Six flat flexible leads, each 0.1 mm thick and about 6 mm wide, enter a robot hand and must not pull on their sockets. They lie in three stacked pairs on a plastic beam, under a metal bar 5.5 mm wide that seats on posts 1.4 mm high. The posts leave 7.2 mm between them for the middle pair. What is wanted is the piece between bar and leads, one for each pair, which holds the pair against a pull of about 12 N without marking it. It is dry indoors. Three go into each hand, 120 a year.

The bar stops on its posts, so the heights of pad, posts and leads set the squeeze, not the screws. Under the bar are 1.4 mm, of which two leads take 0.2 mm. A pad of 1.5 mm is pressed into 1.2 mm, which is 20%: enough to grip, and the same whoever tightens the screws. It does vary with the parts: rubber sheet may well be 0.2 mm thin, and a pad of 1.3 mm is squeezed only 8%. If the posts are 0.2 mm high as well, 1.4 mm is left and such a pad does not touch the leads: nothing holds them. So posts and sheet must be measured, and the pads cut from sheet 0.3 mm thicker than the gap over the leads.

The outline is 6.5 x 5 mm. It covers the width of a lead, clears the posts by 0.35 mm on each side and stays inside the 5.5 mm bar. Corners have a radius of 1 mm.

Nitrile rubber cut from sheet gives this flat shape without a mould. The pad is glued to the bar, so three pads go in as one piece. The 12 N is an estimate and needs a pull test, at the smallest squeeze that is to be accepted.

The part in CadQuery (millimetres):

```python
"""Clamp pad."""

import cadquery as cq

CLAMP_PAD = (6.5, 5, 1.5)

length, width, thick = CLAMP_PAD
result = (
    cq.Workplane("XY")
    .box(length, width, thick, centered=(True, True, False))
    .edges("|Z")
    .fillet(1)
)
```
